Design the fixed inner member of a drone's folding arm, which joins the frame to the fold hinge. From its inner end, a block with a 25.2 mm bore holds the first 36 mm, and the hinge's knuckle, bored alike, holds from 108 to 164 mm, where the member ends. Two rotors lift with up to 100 N, 540 mm from the inner end. Battery and signal leads run through the middle, gripped in a slider of 21.4 mm diameter that travels 55 mm inside. Block and knuckle must keep the same angle about the axis; each has a 3 mm hole for a spring pin on its underside, at 31 and 152 mm. The craft flies in rain, and 200 of these are needed a year.

Bending is greatest where the member leaves the block: 100 N x 504 mm = 50 N m. The slider needs a smooth round bore over 21.4 mm, and the 25.2 mm seats, less a glue line all round, fix the outside at 25 mm. That points to drawn tube.

I choose 7075 aluminium, 25 x 1.5 mm. The 22 mm bore leaves the slider 0.6 mm of play. The section modulus is 614 mm³, so the stress is 82 MPa, far below yield. Stiffness matters more: over the free 72 mm the tube bends by about 0.006 rad, which lifts the rotors by some 3 mm. A 1 mm wall would let them rise about 4 mm.

The tube is sawn to 164 mm and bonded at both ends. Two 3 mm holes, drilled in line, take the spring pins that set the angle. They go through one wall only, so the opposite wall stays whole. Bare 7075 pits in rain, the more so beside steel pins, so the drilled tube is anodised inside and out before it is bonded, and painted between the seats.

The part in CadQuery (millimetres):

```python
"""Root tube. Its inner end lies on z = 0, and +x is its underside."""

import cadquery as cq

DOWEL_D = 3
ROOT_BLOCK_R = 117
ROOT_SCREWS = (32, 29)
TUBE_D = 25
ROOT_WALL = 1.5
ROOT_START, ROOT_L = 102, 164
HINGE_R = 274
ROOT_DOWEL_RS = (ROOT_BLOCK_R + ROOT_SCREWS[0] / 2, HINGE_R - 20)

ROOT_DOWELS = [(0, r - ROOT_START) for r in ROOT_DOWEL_RS]

tube = cq.Workplane("XY").circle(TUBE_D / 2).circle(TUBE_D / 2 - ROOT_WALL).extrude(ROOT_L)

dowels = (
    cq.Workplane("YZ", origin=(TUBE_D / 2 + 1, 0, 0))
    .pushPoints(ROOT_DOWELS)
    .circle(DOWEL_D / 2)
    .extrude(-(ROOT_WALL + 2))
)

result = tube.cut(dowels)
```
